A piston is needed for an air cylinder with a 50 mm honed bore.

- Rod: a 14.96 mm spigot, with a 12.5x1.5 O-ring in a 12.6 mm groove that seals in the piston's bore, midway between the seats. A sleeve in front and a nut behind, both 24 mm across, clamp the piston between seats 24 mm apart with up to 15 kN.
- At each end it stops on a flat cover face that runs from 17.2 to 25.5 mm radius, under 2 kN. A 2 mm air hole opens in that face at 20 mm radius and must stay open.
- Smooth bore begins 3 mm behind each stop face.
- It carries one double-acting rubber seal (39.6 mm inside, 50.4 outside, 3 wide), a split magnet 39x48.5x5.8, and a split guide ring 46.9x49.8x5.8 placed as far from the rod side as possible.
- Apart from the seal, only the guide ring may touch the bore.
- 1.0 MPa; 3,000 a year.

Both faces are dished by 1 mm inside a raised rim, so 24 mm between seats becomes 26 mm overall. The dish keeps the air hole open at the stop and lets incoming air spread over the face. The rim that lands has 388 mm², so 2 kN gives about 5 MPa.

The grooves follow from the bore. The guide ring's starts 3.5 mm from the rear face and the seal's ends 3.7 mm from the front, so both stay on smooth bore at the stops. The magnet takes the middle. Ring and magnet get 0.2 mm of side play. The seal's groove is 40 mm in diameter, which stretches it into place and squeezes it by 0.4 mm.

The body is 49.4 mm, 0.3 mm clear a side, while the guide ring has 0.1 mm. It is turned from 6061-T6, with bore and grooves in one chucking so that they run true.

The part in build123d (millimetres):

```python
"""Piston."""

from build123d import *

BODY_D = 58
EDGE = 0.5
PISTON_D, PISTON_L, SPIGOT_D = 49.4, 26, 15
DISH_D, DISH = 41, 1  # lets air onto the face while the rim lies on a cover
WEAR_GROOVE = (46.9, 3.5, 6)  # diameter, start, width
MAGNET_GROOVE = (39, 11, 6)
SEAL_GROOVE = (40, 19, 3.3)
PISTON_FACE = [(DISH_D / 2 + DISH, 0), (DISH_D / 2, DISH), (SPIGOT_D / 2 + EDGE, DISH), (SPIGOT_D / 2, DISH + 2 * EDGE)]


def groove(d, start, width):
    """Takes an outside groove out of the half section being sketched."""
    with Locations((d / 2, start)):
        Rectangle(BODY_D, width, align=Align.MIN, mode=Mode.SUBTRACT)


with BuildPart() as piston:
    with BuildSketch(Plane.XZ):
        face = [(PISTON_D / 2, EDGE), (PISTON_D / 2 - EDGE, 0)] + PISTON_FACE
        Polygon(*face, *[(r, PISTON_L - z) for r, z in reversed(face)], align=None)
        for each in (WEAR_GROOVE, MAGNET_GROOVE, SEAL_GROOVE):
            groove(*each)
    revolve(axis=Axis.Z)

result = piston.part
```
